Bearings are needed for the shaft that drives a robotic hand's knuckle, one at each end.

- Shaft: journal 3.985 mm in diameter, with shoulders 10.3 mm apart between the two bearings. From its shoulder, the journal is 2.95 mm long at the near end and 2.35 mm at the far end, including a 0.2 mm chamfer.
- Housing: aluminium, two cheeks 3.1 mm thick and 10.4 mm apart. It can be bored up to 7 mm. The far cheek must stay closed round a 2.6 mm hole, through which a punch drives the shaft out.
- Load: 427 N on each bearing at peak torque, in short bursts.
- Motion: slow swings through 100 degrees, up to 190 deg/s; greased once at assembly.
- Dust may reach it.
- 1,000 a year.

A ball bearing with a 4 mm bore that fits a 7 mm seat carries only about a third of 427 N. The motion is slow and swinging, so a plain phosphor bronze bush does the job, turned from bar.

It is 2.5 mm long, which leaves 0.6 mm of the far cheek as a floor. The pressure in the near bush is 427 N / (4 x 2.5 mm) = 43 MPa at peak. The far journal ends inside its bush: less its chamfer and 0.05 mm of end play, it bears on 2.1 mm, so the pressure there is 427 N / (4 x 2.1 mm) = 51 MPa. Greased phosphor bronze takes that in short, slow bursts. The bore is 4.000 mm, for 0.015 mm of running play.

The outside is 5.978 mm for a 6 mm seat, a wall of 1 mm. It is bonded, because a press fit would close so thin a wall onto the shaft. A 0.2 mm chamfer on one end leads it into the seat.

CAD program (OpenSCAD, mm):

```openscad
// Crank bush.

$fn = 96;

eps = 0.01;

journal = 4;
bearing = 6;
SEAT = 0.022;
LEAD_IN = 0.2;
CRANK_BUSH_L = 2.5;

// Bronze, bonded in its seat: a press fit would close so thin a wall on the pin.
module bush(bore_d, seat_d, length) {
    outer = (seat_d - SEAT) / 2;
    difference() {
        union() {
            cylinder(r1 = outer - LEAD_IN, r2 = outer, h = LEAD_IN);
            translate([0, 0, LEAD_IN])
                cylinder(r = outer, h = length - LEAD_IN);
        }
        translate([0, 0, -eps])
            cylinder(d = bore_d, h = length + 2 * eps);
    }
}

bush(journal, bearing, CRANK_BUSH_L);
```
